- Pivot pin of the sprung finger that holds slides on a microscope; it turns with the finger through 30°.
- Heights are from the stage's top.
- Finger: 1.2 mm stainless sheet at z = 0.2 to 1.4, with a 4 mm hole countersunk to 5.2 mm below. The pin must never come loose from it, nor reach below it.
- Bearing: a fixed plate at z = 1.4 to 4.4, with a 5 mm bore. The pin goes in from above, with the spring already hooked to it.
- Spring: 1 mm wire, 12 mm inside the coil. Its upper leg crosses the axis at z = 8.15 and turns the pin with up to 99 N mm.
- Cap: screws on at the top, with its thread from z = 8.7 to 11.2. It sets the finger's end float to 0.03 mm.
- Ethanol and water reach it.
- 4,000 a year.

One pin joins finger, spring and cap, and all its diameters share an axis, so it is turned. Stainless 304 withstands the wet and is soft enough to rivet.

The diameters suit entry from above. A 4.03 mm spigot presses into the finger, and its end is spread into the countersink, flush with the underside; a proud head would use up the 0.2 mm over the stage. A head turned to the countersink's 5.2 mm would pass neither the plate's 5 mm bore nor the finger's 4 mm hole. The pin is therefore turned with a straight 4.03 mm spigot, 1.45 mm long. Of the 0.25 mm that stands out below the finger, the chamfer that leads the spigot into its hole takes about 0.03 mm, about 0.19 mm fills the countersink, and the rest is dressed off flush. The 4.96 mm journal above it is as long as the plate is thick, and its shoulder rests on the finger.

Above the plate the pin narrows to 3.5 mm. That is less than the thread's root, so the threading tool runs out freely. A 1.3 mm cross hole here takes the spring's leg.

The top has an M4 x 0.35 thread, 1.7 mm long. With this fine pitch, 0.03 mm of float is 0.03 / 0.35 x 360 = 31° of the cap's turn, which a fitter can set by hand before locking the thread.

CAD program (CadQuery, mm):

```python
"""Finger stud, as turned, before it is riveted into the finger."""

import cadquery as cq

COILS = 3
COIL_Z = 5

JAW_T, HOLDER_TOP = 1.2, 1.4  # the finger's thickness and top, low enough to pass under the 40x objective
TAIL = 0.25  # stands out below the finger, to be spread into its countersink and dressed flush
PIVOT_T = 3
PIVOT_TOP, CAP_CEILING, CAP_TOP = [HOLDER_TOP + PIVOT_T + z for z in (0, 4.3, 6.8)]
LEG_Z = COIL_Z + COILS * 1.05
STUD_NECK, STUD_TOP, LEG_HOLE = CAP_CEILING + 0.4, CAP_TOP - 0.4, 1.3  # the spring's leg lies in the hole

EDGE = 0.25
BOTTOM = HOLDER_TOP - JAW_T - TAIL
JAW_R, PIVOT_R, NECK_R, TOP_R = 4.03 / 2, 4.96 / 2, 3.5 / 2, 4 / 2

stud = (
    cq.Workplane("XZ")
    .polyline([
        (0, BOTTOM),
        (JAW_R - EDGE, BOTTOM),  # leads the spigot into the finger
        (JAW_R, BOTTOM + EDGE),
        (JAW_R, HOLDER_TOP),
        (PIVOT_R - EDGE, HOLDER_TOP),
        (PIVOT_R, HOLDER_TOP + EDGE),
        (PIVOT_R, PIVOT_TOP - EDGE),
        (PIVOT_R - EDGE, PIVOT_TOP),
        (NECK_R, PIVOT_TOP),
        (NECK_R, STUD_NECK),
        (TOP_R, STUD_NECK),
        (TOP_R, STUD_TOP - EDGE),
        (TOP_R - EDGE, STUD_TOP),
        (0, STUD_TOP),
    ])
    .close()
    .revolve(360, (0, 0, 0), (0, 1, 0))
)

leg_hole = (
    cq.Workplane("YZ", origin=(0, 0, LEG_Z))
    .circle(LEG_HOLE / 2)
    .extrude(PIVOT_R, both=True)
)

result = stud.cut(leg_hole)
```
